Four posts end the satellite at the top, and your part ends each post. The satellite is 100 across, and each post's axis stands 36 from both of its upright middle planes. It meets the dispenser, so the CubeSat Design Specification applies to its contact face.

On the post's axis, from the bottom up: an M2.5 thread 6 deep in the aluminium post, a loose 1.5 mm aluminium ring with a 2.7 hole, then your part, whose end face must lie 6.5 above the ring. The ring ties the four posts together. In launch each post pushes sideways on it with up to 125 N, and only your part's clamping keeps the two from slipping; count on a friction coefficient of 0.2. Along the axis a 4.0 kg satellite at 40 g puts 390 N on each end. It is fitted from above with a hand tool. Make eight a year.

The specification asks for an end 6.5 mm square, and puts the ends on the corner rails. A rail of the least width, 8.5, begins 50 - 8.5 = 41.5 from the middle, while a round end 5.5 across on the post's axis would reach only 36 + 2.75 = 38.75. The rail's inner corner lies 41.5 - 36 = 5.5 from the post's axis both ways, so a dispenser that bears on the rails' ends alone would miss such an end by 5.5 × √2 - 2.75 = 5.0 mm. So the part is a foot: its heel is screwed to the post, and its toe reaches out to 36 + 13 = 49. Inside the 0.4 chamfer, 13 - 0.4 - 5.5 = 7.1 mm square lies on the rail's place, and 390 N on these 50 mm² makes 8 MPa.

The middle of that square is (5.5 + 12.6) / 2 × √2 = 12.8 from the post's axis, so the load bends the post's top with 390 × 12.8 = 5.0 N m. On a post 94.5 high and held fast below, this puts 1.5 × 5000 / 94.5 = 79 N more on the ring. To hold 125 + 79 = 204 N at a friction of 0.2, the part must clamp with at least 1020 N. An M2.5 screw tightened to 1.0 N m gives 1.0 / (0.2 × 0.0025) = 2000 N, which holds 400 N. The load also tips the foot over the post's outer edge, 4 from the axis, with 390 × (12.8 - 4) = 3430 N mm; the screw holds it down with 2000 × 4 = 8000 N mm.

I ask the post's designer to count the 5.0 N m in. At the holes for the vessel's cords, where the post is 2.3 × 8, it makes up to 204 MPa of bending, and its 6061-T6 yields at 276.

The screw sees 2000 / 3.4 = 590 MPa, so it is steel of class 12.9, which yields at 1080. The specification's contact ends are anodised aluminium, which rules out steel for the foot. Its neck, 4.4 wide and 6.5 high, sees 111 MPa, and the screw's head presses on it with 2000 / 10.2 = 196 MPa, so I choose 7075-T6.

The screw is separate, because a stud in one piece with the foot would leave the toe pointing anywhere. It is an ISO 4762 M2.5 × 10: 3.5 in the foot, 1.5 in the ring and 5 in the post, short of the thread's bottom. Its head lies 0.5 under the end face, clear of the dispenser.

The foot is milled, 6.5 high. The outermost bars of the folded arms end 37 from the middle, and the toe begins at 36 + 1.5 = 37.5, so they can rise past it. Its outer sides lie 1 inside the rails' faces: a straightedge on the rails and a 1 mm feeler keep the foot square while a 2 mm hexagon key tightens the screw from above.

The model, in build123d:

```python
"""Post tip. Its screw, tightened to 1.0 N m, clamps the top ring on the post against the post's sideways push.
The ring's upper face is z = 0, the post's axis is the origin, and the toe points to the satellite's corner at +x, +y."""

from build123d import *

TIP_H, TIP_EDGE, TIP_ROUND = 6.5, 0.4, 1  # CubeSat Design Specification: the ends that meet the deployer are anodised aluminium
TIP_HEEL, TIP_TOE = 4, (1.5, 13)  # from the post's axis: the rail's place begins at 5.5, and the folded arms' outermost bars end at 1
SCREW_HOLE, HEAD_HOLE = 2.7, (5, 3)  # for an ISO 4762 M2.5 x 10 of class 12.9, its head 0.5 under the end face
DOWN = (Align.CENTER, Align.CENTER, Align.MAX)


with BuildPart() as tip:
    with BuildSketch() as outline:
        Rectangle(2 * TIP_HEEL, 2 * TIP_HEEL)
        with Locations((TIP_TOE[0], TIP_TOE[0])):
            Rectangle(TIP_TOE[1] - TIP_TOE[0], TIP_TOE[1] - TIP_TOE[0], align=Align.MIN)
        fillet(outline.vertices(), TIP_ROUND)
    extrude(amount=TIP_H)
    chamfer(tip.edges().group_by(Axis.Z)[-1], TIP_EDGE)
    Hole(SCREW_HOLE / 2)
    with Locations((0, 0, TIP_H)):
        Cylinder(HEAD_HOLE[0] / 2, HEAD_HOLE[1], align=DOWN, mode=Mode.SUBTRACT)

result = tip.part
```
